Background: an artificial hand is bolted to a quick-disconnect coupling. This part closes the hand's base and lies clamped between the coupling and the hand's metal frame.

Requirements, measured from the coupling's face toward the fingers:
- The frame's face lies at 4 mm.
- Four M3 screws run from the coupling into the frame. They stand 9.5 mm to either side of the centre, two of them 9.5 mm below it and two 6.65 mm above.
- The coupling's stem, 9.9 mm in diameter, passes through the centre with the hand's wires.
- A plastic ring of the hand's skin is to be carried here. Its bore is 45.4 mm, and its end face lies at 1.5 mm.
- The hand is 50 mm across at this end.
- Loads: 441 N of pull, or 29 N m of bending from a load hooked over one finger.
- Keep it light; it hangs at the end of the arm. 150 are needed a year.

A stepped disc does all of this. It is 4 mm thick, as the gap between coupling and frame demands. A 50 mm rim, 1.5 mm thick, finishes the hand's outline and gives the plastic ring a stop. Behind it a 45 mm spigot enters the ring's bore with 0.2 mm a side for adhesive.

The screws carry the pull, and the plate works mainly in compression between two faces, so aluminium 6061 is strong enough. It weighs about 17 g, where steel would weigh about 50.

All main surfaces are round, so it is turned from both sides. The four 3.2 mm holes follow in a jig. A 10 mm bore passes the stem. The spigot has a 0.4 mm chamfer that leads it into the ring. Anodising protects the surface.

CAD program (build123d, mm):

```python
"""Wrist plate. The coupling's face is z = 0 and the fingers lie toward -z, so the frame's face is at z = -4; +y is up."""

import math
from build123d import *

ADD = Mode.ADD
CUT = Mode.SUBTRACT
Z = Vector(0, 0, 1)
BASE_D, PLATE_RIM, PLATE_T, SPIGOT_D = 50, 1.5, 4, 45
COUPLING_SCREW = 9.5


def spot(frame, *point):
    return (frame * Pos(*point)).position


def way(frame, direction):
    return spot(frame, direction) - frame.position


def facing(point, direction):
    return Plane(point, z_dir=direction).location


def outline(*corners):
    """A polygon of (x, y) or (x, y, corner radius)."""
    points, edges, ends = [Vector(c[0], c[1]) for c in corners], [], []
    for k, (p, corner) in enumerate(zip(points, corners)):
        if len(corner) == 2:
            ends.append((p, p))
            continue
        u, v = (points[k - 1] - p).normalized(), (points[(k + 1) % len(points)] - p).normalized()
        half, r = math.acos(u.dot(v)) / 2, corner[2]
        ends.append((p + u * (r / math.tan(half)), p + v * (r / math.tan(half))))
        edges.append(Edge.make_three_point_arc(ends[-1][0], p + (u + v).normalized() * (r / math.sin(half) - r), ends[-1][1]))
    edges += [Edge.make_line(ends[k - 1][1], end[0]) for k, end in enumerate(ends) if (ends[k - 1][1] - end[0]).length > 1e-6]
    face = Face(Wire(edges))
    return face if face.normal_at().Z > 0 else -face


def turned(*profile, mode=ADD, frame=Pos()):
    """Revolves a profile of (radius, z)."""
    revolve(frame * Plane.XZ.location * outline(*profile), Axis(frame.position, way(frame, Z)), mode=mode)


def hole(at, along, d, depth, **more):
    return {"at": Vector(at), "along": Vector(along), "d": d, "depth": depth, **more}


def drilled(holes):
    """Cuts holes with their drill points, threads and countersinks."""
    for h in holes:
        r, depth = h.get("ream", h["d"]) / 2, h["depth"]
        wall = [(h["tap"] / 2, 0), (h["tap"] / 2, h["tap_depth"]), (r, h["tap_depth"])] if "tap" in h else [(r, 0)]
        if "countersink" in h:
            wall = [(h["countersink"] / 2, 0), (r, h["countersink"] / 2 - r)]
        turned((0, 0), *wall, (r, depth), (0, depth if "flat" in h else depth + 0.6 * r), mode=CUT, frame=facing(h["at"], h["along"]) * Rot(0, 0, 20))


COUPLING_SCREWS = [(a * COUPLING_SCREW, b * COUPLING_SCREW) for a in (-1, 1) for b in (-1, 0.7)]
PLATE_HOLES = [hole((*p, 0), -Z, 3.2, 5) for p in COUPLING_SCREWS]

r, spigot = BASE_D / 2, SPIGOT_D / 2
with BuildPart() as plate:
    turned((5, 0), (r - 0.3, 0), (r, -0.3), (r, -PLATE_RIM), (spigot, -PLATE_RIM), (spigot, 0.4 - PLATE_T), (spigot - 0.4, -PLATE_T), (5, -PLATE_T))
    drilled(PLATE_HOLES)

result = plate.part
```
